A steering servo's output shaft needs a plain bearing where it leaves the glass-filled nylon cover. Sizes in mm; heights from the bearing's lower face.
- Shaft: nylon journal, 5.96 ± 0.04. Its spline, 5.95 at the widest, must pass through at assembly.
- Below: the shaft's 6.4 shoulder, 0.2 away, which must not slip through.
- Seat: 9.3 bore, 1.5 deep, with a lip above it and an open lower end for pressing in, flared to 9.5 over the first 0.15.
- Load: 30 N sideways from the steering link, at up to about 100 rpm, back and forth within half a turn.
- No maintenance; dust and damp air. The bearing must not turn in its seat.
- Quantity: 100,000 a year.

With 30 N on 6 x 1.5 mm the pressure is only 3.3 MPa, so a plain bush is enough. Sintered bronze holds its own oil, which answers the ban on maintenance, and pressing then sizing gives the bore without turning each piece.

The bore is 6.03 mm: 0.07 mm of play on the journal, and still smaller than the shoulder that must stay below it. The outside is 9.4 mm, a press of 0.1 mm. Eighteen shallow flutes, 0.08 mm deep, run straight along it. Their bottoms lie just inside the seat's diameter, so the ridges between them bite into the nylon and stop the bush from turning. Both ends have a 0.15 mm chamfer that runs out in a flat land, so the press punches need no feather edge.

The part in FreeCAD (millimetres):

```python
"""Output bush."""

import FreeCAD as App
import Part
from FreeCAD import Vector

BUSH_BORE = 6.03
BUSH_D = 9.4
BUSH_LENGTH = 1.5
BUSH_CHAMFER = 0.15
BUSH_LAND = 0.25
KNURL_COUNT, KNURL_R, KNURL_DEPTH = 18, 2, 0.08
UP = Vector(0, 0, 1)


def disc(radius, centre):
    return Part.Face(Part.Wire(Part.makeCircle(radius, centre)))


def knurl_outline(z):
    """The bush's rim at height z."""
    rim = disc(BUSH_D / 2, Vector(0, 0, z))
    knurl = disc(KNURL_R, Vector(BUSH_D / 2 - KNURL_DEPTH + KNURL_R, 0, z))
    for i in range(KNURL_COUNT):
        rim = rim.cut(knurl.rotated(Vector(0, 0, 0), UP, i * 360 / KNURL_COUNT))
    return rim.Faces[0]


bush = Part.makeCylinder(BUSH_D / 2 - BUSH_LAND, BUSH_LENGTH)
bush = bush.makeChamfer(BUSH_CHAMFER, [e for e in bush.Edges if isinstance(e.Curve, Part.Circle)])
# Each chamfer ends in a flat land, so that the punches have no feather edge
bush = bush.fuse(knurl_outline(BUSH_CHAMFER).extrude(UP * (BUSH_LENGTH - 2 * BUSH_CHAMFER)))
bush = bush.cut(Part.makeCylinder(BUSH_BORE / 2, BUSH_LENGTH))

result = bush.removeSplitter()
Part.show(result)
```
